- Carries and turns one drive wheel of a floor robot, from a gearbox beside the wheel.
- Datum: the wheel's free face; distances run along the axis toward the gearbox.
- Wheel: hexagonal socket, 9.1 mm across flats, from 0 to 3.0; then a gripping bore of 4.9 mm to 9.0.
- Main bush: bore 5.02 mm, 18.6 to 27.2.
- Plastic gear: bore 3.92 mm, 27.35 to 36.4.
- End bush: bore 4.02 mm, 36.6 to 39.4.
- The tyre's load acts at 9.6: 19 N standing, 57 N in a drop off a sill.
- Torque 0.32 N m, peak 0.5, both ways, at 82 rpm.
- Damp floors, some grit.
- 120,000 a year.

The bending moment is greatest where the axle enters the main bush, 9 mm from the tyre's middle. 57 N × 9 mm on a 4.96 mm shank gives 513 / 12.0 = 43 MPa. The end bush, 19.4 mm further on, holds against it with 513 / 19.4 = 26.4 N. At the step, 10.75 mm from there, that bends the 3.96 mm end a little harder: 284 / 6.1 = 47 MPa. The 3.96 mm end carries the peak torque at 16 × 500 / (π × 3.96³) = 41 MPa. Low-carbon steel takes all this easily.

A hexagon head 9 mm across and 2.5 mm thick turns the plastic wheel by its flats, and sits 0.5 mm below the wheel's face. The step from 5 to 4 mm lets the gear's knurl pass the main bush. It is a slope that ends at 27.25, 0.1 mm short of the gear, and is no firm stop for a plastic hub: the press must be set to leave the gear's far face 35.9 mm from the head's outer face, or the gear can rub on the bush. Both diameters have 0.04 to 0.06 mm of press in the plastic, with knurls at wheel and gear to carry torque.

Head and step form in the heading dies with no chips, which pays at 120,000 a year. Nickel plating protects against damp. The overall length is 38.9 mm.

The model, in FreeCAD:

```python
"""Axle. The origin on the wheel's free face, z toward the gearbox. The knurls for wheel and gear are drawn plain"""

import math
import FreeCAD as App
import Part
from FreeCAD import Vector


def polar(at, reach, angle):
    return at[0] + reach * math.cos(math.radians(angle)), at[1] + reach * math.sin(math.radians(angle))


LEVELS = (4.6, 9.2, 13.8)  # where the large gears' teeth begin, from the gearbox's face beside the drive wheel
CASE_DEEP = 18.8
WALL = 2.0
WHEEL_X = 106
ARM_X = 124.6
AXLE_D, AXLE_END_D, AXLE_HEX, AXLE_HEAD = 5, 4, 9, 2.5


def hexagon(across, z, at=(0, 0)):
    points = [Vector(*polar(at, across / math.sqrt(3), 60 * k), z) for k in range(6)]
    return Part.Face(Part.makePolygon(points + points[:1]))


def turned(points):
    """An outline of (radius, height) turned about an upright axis."""
    corners = [Vector(r, 0, z) for r, z in points]
    face = Part.Face(Part.makePolygon(corners + corners[:1]))
    return face.revolve(Vector(0, 0, 0), Vector(0, 0, 1), 360)


OUTPUT_SEAT = LEVELS[1] - 0.6
AXLE_STEP, AXLE_L = ARM_X + OUTPUT_SEAT + 0.15 - WHEEL_X, ARM_X + CASE_DEEP + WALL - WHEEL_X

step, end = AXLE_STEP, AXLE_L
axle = turned([
    (0, 1),
    (AXLE_D / 2 - 0.02, 1),
    (AXLE_D / 2 - 0.02, step - 1),
    (AXLE_END_D / 2 - 0.02, step - 0.1),
    (AXLE_END_D / 2 - 0.02, end - 0.4),
    (AXLE_END_D / 2 - 0.4, end),
    (0, end),
])
head = hexagon(AXLE_HEX, 0.5).extrude(Vector(0, 0, AXLE_HEAD))

result = axle.fuse(head).removeSplitter()
Part.show(result)
```
